Thin plastic wing skins buckle and drum unless something ties them together, ahead of the spar as well as behind it. This is the rearmost of four such ties in each wing of a small aircraft. Its line runs straight out, 232 mm behind the root's leading edge; stations are measured from the centre plane.

- Clear height between the skins: 17.0 mm at station 88, 13.1 mm at station 538.
- The root rib ends at station 88. Another rib's inner face is at 538.5.
- Two 3 mm ribs cross at stations 230 and 390. Each is open in its upper half at the crossing and whole in its lower half.
- Pressure on the skins reaches 1 kPa at 4 g, over a strip 60 mm wide for this tie.
- It has to be very light, and the wing is closed for good round it.
- 300 a year.

The load is small: 1 kPa over 60 mm is 0.06 N per millimetre of length. On an edge 2 mm wide that is 0.03 MPa, so a rigid closed-cell foam is enough and lighter than wood. Closed cells also matter in a wing that can't be opened to dry.

I laser-cut it from 2 mm sheet. It is 450 mm long and tapers from about 16.6 to 12.7 mm in height, 0.2 mm short of each skin for glue. The ends stop 0.1 mm short of the ribs there.

At the two crossings the web is notched from below to mid-height, 3.2 mm wide. It drops over the ribs and keeps its upper half whole, so one piece runs the full length and its edges meet both skins nearly everywhere.

CAD program (FreeCAD, mm):

```python
"""Fourth web, drawn lying flat: its own x is the station from the centre plane, its y the height above the wing's chord plane."""

import FreeCAD as App
import Part
from FreeCAD import Vector

BOND = 0.2  # adhesive line on the inside of formed skins
FIT = 0.1  # adhesive line at printed and laser-cut faces
PLY = 3
ROOT_Y = 78
TIP_Y = 800
ROOT_CHORD, TIP_CHORD, TIP_SWEEP = 308, 212, 68
WING_THICKNESS, WING_CAMBER = 0.11, 0.02  # NACA 2411
WING_EDGE = 2.1  # trailing edge of two skins
SKIN_WALL = {1: 1.0, -1: 0.9}
RIB_Y, SPIGOT = (230, 390, 540, 700), 10
WEB_X = (-82, -128, -180, -232)
WEB_T = 2


def steps(start, end, count):
    return [start + (end - start) * k / count for k in range(count + 1)]


def foil_points(y, lead, trail, thickness, face, depth=0.0, camber=0.0, edge=1.0, lift=0.0, start=0.0, end=1.0):
    """The upper (face 1) or lower (face -1) side of a four-digit section, depth under its outside, from start to end of the chord."""

    def skin(u):
        half = 5 * thickness * (0.2969 * u ** 0.5 - 0.126 * u - 0.3516 * u ** 2 + 0.2843 * u ** 3 - 0.1036 * u ** 4)
        mean = camber * ((0.8 * u - u * u) / 0.16 if u < 0.4 else (0.2 + 0.8 * u - u * u) / 0.36)
        return Vector(lead + (trail - lead) * u, y, lift + (lead - trail) * (mean + face * half) + face * u * edge / 2)

    def under(u):
        way = (skin(u + 1e-5) - skin(u - 1e-5)).normalize() if u > 1e-4 else Vector(0, 0, face)
        return skin(u) - Vector(way.z, 0, -way.x) * (face * depth)

    return [under(root * root) for root in steps(start ** 0.5, end ** 0.5, 14)]


def wing_edges(y):
    """x of the leading and the trailing edge."""
    t = (y - ROOT_Y) / (TIP_Y - ROOT_Y)
    return -TIP_SWEEP * t, -TIP_SWEEP * t - ROOT_CHORD - (TIP_CHORD - ROOT_CHORD) * t


def wing_section(y, face, depth=0.0, start=0.0, end=1.0):
    return foil_points(y, *wing_edges(y), WING_THICKNESS, face, depth, WING_CAMBER, WING_EDGE, 0, start, end)


def wing_point(x, y, face, depth=0.0):
    lead, trail = wing_edges(y)
    return wing_section(y, face, depth, end=(lead - x) / (lead - trail))[-1]


def web_middle(x, y):
    """z at which a web and a rib are halved into each other."""
    return sum(wing_point(x, y, face).z for face in (1, -1)) / 2


x = WEB_X[3]


def edge(face):
    stations = steps(ROOT_Y + SPIGOT + FIT, RIB_Y[2] - PLY / 2 - FIT, 8)
    return [Vector(y, wing_point(x, y, face, SKIN_WALL[face] + BOND).z, 0) for y in stations]


points = edge(-1) + edge(1)[::-1]
web = Part.Face(Part.makePolygon(points + points[:1])).extrude(Vector(0, 0, WEB_T))
for y in RIB_Y[:2]:
    width = PLY + 2 * FIT
    web = web.cut(Part.makeBox(width, 30, WEB_T, Vector(y - width / 2, web_middle(x, y) - 30, 0)))

result = web
Part.show(result)
```
